On the side of a robot's wrist, 1,000 times a year, a cover has to close the gearbox that tilts the tool and hold the outer bearings of two idler shafts, 122 and 219.5 mm behind the tilt axis, which push up to 22 kN one way and 11 kN the other. The housing's flat joint wraps a circle of 115 mm radius on the tilt axis and two of 63 mm radius, 342 mm behind it and 46 mm above and below, with twelve M6 threads near its edge and 8 mm dowels on the centre line, 107 mm ahead and 397 mm behind. Above the joint a 190 mm wheel on the tilt axis rises 11.5 mm and the idlers' gears 41 mm; each bearing sits in a 64 mm bush, centred 0.2 mm below the centre line, whose 90 mm collar seats at 69.8 mm with four M5 screws on 77 mm, and coolant must stay out.

The bearings lie about 50 mm above the joint, so 22 kN tries to tip the cover with 1.1 kN m. It has to be a stiff box, not a lid. I cast it in A356 in a gravity die, 76 mm high, with a 20 mm flange, 7.5 mm sides and a 10 mm crown.

Each bush gets a boss 100 mm across that hangs from the crown to 44 mm above the joint, 3 mm clear of the gears. The two bosses merge between the shafts, seven ribs run out from them, and 3° of draft lets the box leave the die.

The joint is machined and seats metal to metal on its two dowels, since a soft gasket would let the gears' centres move. Sealant keeps the coolant out. At the tilt axis the cast wall would touch the 190 mm wheel, so a 195 mm pocket, 13 mm deep, is milled there.

CAD program (build123d, mm):

```python
"""Wrist gear cover. The tilt axis is z, which rises from the joint at z = 0; x points ahead along the centre line and y points down.
The screws and dowels are first given in the wrist's own axes, with y along the tilt axis and z up."""

import functools
import math
from typing import NamedTuple
from build123d import *

X, Y, Z = Vector(1, 0, 0), Vector(0, 1, 0), Vector(0, 0, 1)
ORIGIN = Vector(0, 0, 0)
CUT = Mode.SUBTRACT
STOCK, DIE_STOCK = 4, 2  # on machined faces of sand castings and of gravity die castings
LEAD = 0.8  # lead-in chamfer
CLEARANCE = {3: 3.4, 4: 4.5, 5: 5.5, 6: 6.6, 8: 9, 10: 11, 12: 13.5, 16: 17.5, 20: 22, 24: 28}
PITCH = {3: 0.5, 4: 0.7, 5: 0.8, 6: 1, 8: 1.25, 10: 1.5, 12: 1.75, 16: 2, 20: 2.5, 24: 3}
SHIM_T = 0.46  # nominal; the fitter picks the thickness that preloads the pair of bearings
FILM_T = 0.8
FILM_GAP = 0.65
STAGE_5B = (2.5, 14, 64, 0.4)
STAGE_5C = (4, 15, 46, 0.3)
THROW = 0.2
BUSH_D = 64
COLLAR_D = 90
COLLAR_T = 6
COLLAR_BACK = 12
COLLAR_CIRCLE = 77


def centres(stage):
    return stage[0] * (stage[1] + stage[2]) / 2


def polar(r, angle, u=X, v=Y):
    return (u * math.cos(math.radians(angle)) + v * math.sin(math.radians(angle))) * r


CASE_JOINT = -226
CHEEK_R = 115
WRIST_Y, WRIST_COVERS, COVER_TAIL = (-125, 154), (-175, 230), -402


def on(at=ORIGIN, way=Z, turn=0):
    """The plane through a point that faces a way."""
    across = Y if abs(way.X) > 0.9 else (X - way * way.X).normalized()
    return Plane(Vector(at), x_dir=across.rotate(Axis(ORIGIN, way), turn), z_dir=way)


def level(z):
    return Plane.XY.offset(z)


def ring(d, count, at=ORIGIN, way=Z, first=0):
    """Points on a pitch circle: so many evenly spaced, or at a list of angles."""
    angles = count if isinstance(count, list) else [first + 360 * k / count for k in range(count)]
    return [on(at, way).from_local_coords(polar(d / 2, a)) for a in angles]


def outline(corners, plane=Plane.XY, r=0):
    """A closed sketch through corners (u, v) or (u, v, radius); a single one is the centre of a circle."""
    if len(corners) == 1:
        with BuildSketch(plane) as disc:
            with Locations(tuple(corners[0][:2])):
                Circle(corners[0][2])
        return disc.sketch
    bends = []
    for before, corner, after in zip([corners[-1], *corners], corners, [*corners[1:], corners[0]]):
        p, radius = Vector(corner[:2]), corner[2] if len(corner) > 2 else r
        a, b = (Vector(before[:2]) - p).normalized(), (Vector(after[:2]) - p).normalized()
        half = math.radians(a.get_angle(b)) / 2
        back = radius / math.tan(half)
        bends.append((p + a * back, p + (a + b).normalized() * (radius / math.sin(half) - radius), p + b * back) if radius else (p,))
    return joined(bends, plane)


def wraps(circles):
    """Where a belt meets each circle (u, v, radius), listed anticlockwise, and how far round it goes."""
    normals = [math.degrees(math.atan2(b[1] - a[1], b[0] - a[0]) - math.acos((a[2] - b[2]) / math.dist(a[:2], b[:2]))) for a, b in zip(circles, [*circles[1:], circles[0]])]
    return [(start, (end - start) % 360) for start, end in zip([normals[-1], *normals], normals)]


def wrapped(circles, plane=Plane.XY, grow=0):
    """A closed sketch like a belt round circles."""
    return joined([[Vector(u, v) + polar(r + grow, start + sweep * k / 2) for k in range(3)] for (u, v, r), (start, sweep) in zip(circles, wraps(circles))], plane)


def wrapped_corners(circles, grow):
    """The same belt as a list of rounded corners."""
    if len(circles) == 1:
        return [(*circles[0][:2], circles[0][2] + grow)]
    corners = []
    for (u, v, r), (start, sweep) in zip(circles, wraps(circles)):
        count = math.ceil(sweep / 120)
        for k in range(count):
            p = Vector(u, v) + polar((r + grow) / math.cos(math.radians(sweep / count / 2)), start + sweep * (k + 0.5) / count)
            corners.append((p.X, p.Y, r + grow - 0.1))
    return corners


def joined(bends, plane):
    with BuildSketch(plane) as sketch:
        with BuildLine():
            for bend, following in zip(bends, [*bends[1:], bends[0]]):
                if len(bend) == 3:
                    ThreePointArc(*bend)
                if (following[0] - bend[-1]).length > 1e-6:
                    Line(bend[-1], following[0])
        make_face()
    return sketch.sketch


def turned(profile, at=ORIGIN, way=Z, mode=Mode.ADD):
    """Revolves a profile of (radius, height) or (radius, height, corner radius) about the line through a point."""
    across = on(at, way).x_dir
    return revolve(outline(profile, Plane(Vector(at), x_dir=across, z_dir=across.cross(way))), Axis(at, way), mode=mode)


def sleeve(bore, outside, z0, z1, lead=0.0):
    """The profile of a ring or pin, with its edges broken by lead."""
    a, b = bore / 2, outside / 2
    rim = [(b - lead, z0), (b, z0 + lead), (b, z1 - lead), (b - lead, z1)] if lead else [(b, z0), (b, z1)]
    return [*rim, *([(a + lead, z1), (a, z1 - lead), (a, z0 + lead), (a + lead, z0)] if lead and bore else [(a, z1), (a, z0)])]


def pad(sketch, amount, far=0, near=0, draft=0, mode=Mode.ADD):
    """Extrudes a sketch, with draft, and rounds the edges of its far and near ends."""
    face = sketch.faces()[0]
    way = face.normal_at() * math.copysign(1, amount)
    with BuildPart() as lump:
        if draft:
            add(Solid.extrude_taper(face if amount > 0 else -face, way * abs(amount), draft))
        else:
            extrude(sketch, abs(amount), dir=way)
        for radius, end in ((far, -1), (near, 0)):
            if radius:
                fillet(lump.faces().filter_by(Axis(ORIGIN, way)).sort_by(Axis(ORIGIN, way))[end].edges(), radius)
    return add(lump.part, mode=mode)


class Seat(NamedTuple):
    """A machined round face between d and inner. With a wall it is the floor of a bore d; a negative wall is a spigot of the inner diameter."""
    name: str
    at: Vector
    way: Vector
    d: float
    inner: float
    wall: float = 0

    def cutters(self):
        r, high = self.d / 2, abs(self.wall)
        if self.wall > 0:
            profile = [(0, 0), (r, 0), (r, high - LEAD), (r + LEAD, high), (r + LEAD, high + 0.5), (0, high + 0.5)]
        elif self.wall < 0:
            profile = [(self.inner / 2, 0), (r, 0), (r, high + 1), (self.inner / 2 - LEAD - 1, high + 1), (self.inner / 2, high - LEAD)]
        else:
            profile = sleeve(self.inner, self.d, 0, STOCK + 1)
        return [on(self.at, self.way) * lathed(tuple(profile))]


class Land(NamedTuple):
    """A machined flat face, within a rectangle about a point."""
    name: str
    at: Vector
    way: Vector
    size: tuple

    def cutters(self):
        return [on(self.at, self.way) * Solid.make_box(*self.size, STOCK + 1, Plane((-self.size[0] / 2, -self.size[1] / 2, 0)))]


class Holes(NamedTuple):
    """Holes from points against the way: "through", "blind", "tap", "ream", "spot" for a counterbore, or "duct", which ends in the drill's point."""
    kind: str
    points: list
    way: Vector
    d: float
    depth: float
    fine: float = 0

    @property
    def pitch(self):
        return self.fine or PITCH[self.d]

    @property
    def drilled(self):
        """Diameter and depth of the drill that goes first."""
        return {"tap": lambda: (round(self.d - self.pitch + 0.01, 1), self.depth + 2 * self.pitch), "ream": lambda: (self.d - 0.2, self.depth),
                "through": lambda: (self.d, self.depth + 0.5)}.get(self.kind, lambda: (self.d, self.depth))()

    def cutters(self):
        core, deep = self.drilled
        wall = [(self.d / 2, -self.depth), (core / 2, -self.depth), (core / 2, -deep)] if self.kind == "tap" else [(self.d / 2, -deep)]
        cutter = lathed(((0, 0.5), (self.d / 2, 0.5), *wall, (0, -deep - 0.3 * core * (self.kind == "duct"))))
        return [on(p, self.way) * cutter for p in self.points]


class Screws(NamedTuple):
    """Socket screws. The points lie where the thread begins; the heads stand a grip further along the way."""
    d: int
    length: int
    grip: float
    points: list
    way: Vector

    def tapped(self, depth=0):
        return Holes("tap", self.points, self.way, self.d, depth or math.ceil(self.length - self.grip + 1.5 * PITCH[self.d]))

    def heads(self, lift=0):
        return [p + self.way * (self.grip + lift) for p in self.points]

    def through(self, lift=0):
        return Holes("through", self.heads(lift), self.way, CLEARANCE[self.d], self.grip + lift)

    def spotted(self, d, depth):
        return Holes("spot", self.heads(depth), self.way, d, depth)


class Dowels(NamedTuple):
    """Dowel pins, half on each side of a joint. Where a spigot or a round dowel at the pivot locates it, the other pin is a diamond pin, which sets only the angle."""
    d: int
    length: int
    points: list
    way: Vector
    pivot: Vector = None

    def reamed(self, sign=1):
        return Holes("ream", self.points, self.way * sign, self.d, self.length / 2 + 1)


def seen_from(plane, feature):
    """Holes of a link, in the coordinates of the piece that lies on the plane."""
    return feature._replace(points=[plane.to_local_coords(p) for p in feature.points], way=Z * round(feature.way.dot(plane.z_dir)))


@functools.cache
def lathed(profile):
    with BuildPart() as piece:
        turned(list(profile))
    return piece.part


def machine(features):
    """Cuts seats, lands and holes."""
    add([solid for feature in features for cutter in feature.cutters() for solid in cutter.solids()], mode=CUT)


class Sheet(NamedTuple):
    """A sheet piece. Its outer face lies on the plane; corners are measured along that face, over sharp edges.
    Bends, the outermost first: (0 for u or 1 for v, where, the side that folds, angle)."""
    plane: Plane
    t: float
    corners: list
    holes: list = ()
    bends: list = ()
    windows: list = ()
    broken: tuple = ()  # on a piece too large to tumble, the faces whose edge is broken: 0 on the plane, 1 away from it


BEARINGS = {  # bore, outside, width, grams
    "Bearing 61826": ("deep groove ball bearing 61826", 130, 165, 18, 930), "Bearing 22210": ("spherical roller bearing 22210", 50, 90, 23, 630),
    "Bearing 32928": ("taper roller bearing 32928", 140, 190, 32, 2550), "Bearing 32924": ("taper roller bearing 32924", 120, 165, 29, 1800),
    "Bearing 30205": ("taper roller bearing 30205", 25, 52, 16.25, 150), "Bearing CRB11020": ("crossed roller bearing CRB 11020, full complement, preloaded", 110, 160, 20, 1560),
    "Bearing 61920": ("deep groove ball bearing 61920-2RS", 100, 140, 20, 830)}
IDLER_BEARING_T = BEARINGS["Bearing 30205"][3]
WASHERS = {"Washer M24": (25, 44, 4), "Washer M16": (17, 30, 3), "Washer M5": (5.3, 10, 1), "Washer M6": (6.4, 12, 1.6), "Washer M8": (8.4, 16, 1.6), "Seal washer M8": (8.7, 14, 1)}


def bush_seat(floor, way, depth, throw):
    """The bore for an idler's bush; at the middle of its setting the bush's throw points across the line of centres."""
    return Seat("Eccentric seat", floor - throw * THROW, way, BUSH_D, 0, depth)


IDLER_4_SHOULDERS = (-227, -157)
COLLAR_SCREWS = Screws(5, 20, SHIM_T + COLLAR_T + WASHERS["Washer M5"][2], ring(COLLAR_CIRCLE, 4, Z * SHIM_T, first=45), -Z)
IDLER_5C = X * -centres(STAGE_5C)
IDLER_5B = IDLER_5C - X * centres(STAGE_5B)
IDLER_5_SHOULDERS = (117.5, 196)
CHEEK = [(0, 0, CHEEK_R), (COVER_TAIL + 60, 46, 63), (COVER_TAIL + 60, -46, 63)]
CHEEK_SPOTS = [(x, sign * z) for sign in (1, -1) for x, z in ((100.5, 36.6), (27.7, 103.4), (-100, 105.3), (-220, 103.2), (-342, 101), (-397, 40))]
GEAR_SIDE_SCREWS = Screws(6, 35, 20, [Vector(x, WRIST_Y[1], z) for x, z in CHEEK_SPOTS], Y)
GEAR_SIDE_PINS = [Vector(x, WRIST_Y[1], 0) for x in (CHEEK_R - 8, -397)]
GEAR_SIDE_DOWELS = Dowels(8, 20, GEAR_SIDE_PINS, Y, GEAR_SIDE_PINS[0])


class Cover(NamedTuple):
    """circles: what the outline wraps; a flange, and a crown that stands in from it by a margin."""
    circles: list
    flange: float
    margin: float
    height: float
    wall: float
    edge: float
    cuts: list
    bosses: list = ()  # (x, y, diameter, z of its face) on the inside
    ribs: list = ()  # (from, to, z of its edge) on the inside
    humps: list = ()  # (circles, from z, to z, edge radius) on the outside
    crown: float = 0  # its thickness, where that is more than the wall

    def sketch(self, z, inset):
        return wrapped(self.circles, level(z), -inset) if len(self.circles) > 1 else outline(wrapped_corners(self.circles, -inset), level(z))

    def gasket(self):
        in_flange = [cut for cut in self.cuts if isinstance(cut, Holes) and cut.points[0].Z < self.flange + 1]
        holes = [Holes("through", [Vector(p.X, p.Y, FILM_T) for p in cut.points], Z, cut.d + 0.4, FILM_T) for cut in in_flange]
        return Sheet(Plane.XY, FILM_T, wrapped_corners(self.circles, -0.2), holes, windows=[wrapped_corners(self.circles, -self.margin - 2)])

    def skin(self):
        with BuildPart() as skin:
            pad(self.sketch(-DIE_STOCK, 0), self.flange + DIE_STOCK, far=1.5, draft=2)
            pad(self.sketch(self.flange - 1, self.margin), self.height - self.flange + 1, far=self.edge, draft=3)
            for circles, z0, z1, edge in self.humps:
                pad(wrapped(circles, level(z0)), z1 - z0, far=edge, draft=3)
        return skin.part

    def room(self):
        with BuildPart() as room:
            pad(self.sketch(-DIE_STOCK - 1, self.margin + self.wall - 0.6), self.height - (self.crown or self.wall) + DIE_STOCK + 1, far=max(self.edge - self.wall, 2), draft=3)
            for x, y, d, z in self.bosses:
                cored_r = max(d / 2 - 22, 0)
                turned([(cored_r * 1.06, z), (d / 2, z, 2), (d / 2 + 2, self.height), (cored_r * 0.94, self.height)], Vector(x, y), mode=CUT)
            for a, b, z in self.ribs:
                pad(wrapped([(*a, 7), (*b, 7)], level(self.height)), z - self.height, far=2, draft=3, mode=CUT)
        return room.part

    def part(self):
        with BuildPart() as cover:
            add(self.skin())
            add(self.room(), mode=CUT)
            machine(self.cuts)
        return cover.part


def joint_face(x, y, *size, gap=FILM_GAP):
    return Land("Joint", Vector(x, y, gap), -Z, size)


GEAR_SIDE_AT = on(Y * WRIST_Y[1], Y)
SHIM_FLOOR_4, SHIM_FLOOR_5 = (z + IDLER_BEARING_T + COLLAR_BACK - SHIM_T for z in (CASE_JOINT - IDLER_4_SHOULDERS[0], IDLER_5_SHOULDERS[1] - WRIST_Y[1]))  # under the collars, in the gear covers
BOSS_D = BUSH_D + 36
BOSS_Z = 44


def setting_seat(floor, throw, boss, top):
    """The bore through a cover for a setting bush, the recess for its collar, the lead-in for its O-ring, and its screws."""
    bore = bush_seat(floor + Z, -Z, floor.Z + 1 - boss, throw)
    centre = bore.at - Z
    screws = COLLAR_SCREWS._replace(points=[Plane(centre, x_dir=throw).from_local_coords((p.X, p.Y)) for p in COLLAR_SCREWS.points], way=Z)
    return [bore, Seat("Collar recess", centre, Z, COLLAR_D + 1, 0, top - floor.Z), Seat("Lead-in", centre - Z * 1.5, Z, BUSH_D + 0.2, BUSH_D + 0.2, 1.5), screws.tapped()]


SIDE_BUSHES = [setting_seat(at + Z * SHIM_FLOOR_5, -Y, BOSS_Z, WRIST_COVERS[1] - WRIST_Y[1]) for at in (IDLER_5C, IDLER_5B)]


def spokes(centre, z, *ends):
    """Ribs from a bush's boss, each to an angle and a radius."""
    return [(*(tuple(centre + polar(r, angle))[:2] for r in (BOSS_D / 2, reach)), z) for angle, reach in ends]


GEAR_SIDE = Cover(CHEEK, GEAR_SIDE_SCREWS.grip, 16, WRIST_COVERS[1] - WRIST_Y[1], 7, 22, [
    joint_face(-145, 0, 540, 250, gap=0), Seat("Wheel room", Z * 13, -Z, 195, 170, 13), *SIDE_BUSHES[0], *SIDE_BUSHES[1],
    *[seen_from(GEAR_SIDE_AT, holes) for holes in (GEAR_SIDE_SCREWS.through(), GEAR_SIDE_DOWELS.reamed(-1)._replace(depth=14))]],
    [(at.X, 0, BOSS_D, BOSS_Z) for at in (IDLER_5B, IDLER_5C)],
    [*spokes(IDLER_5C, BOSS_Z + 2, (0, 206), (60, 104), (120, 102), (180, 55), (240, 102), (300, 104)), *spokes(IDLER_5B, BOSS_Z + 2, (90, 88), (270, 88))], crown=10)

result = GEAR_SIDE.part()
```
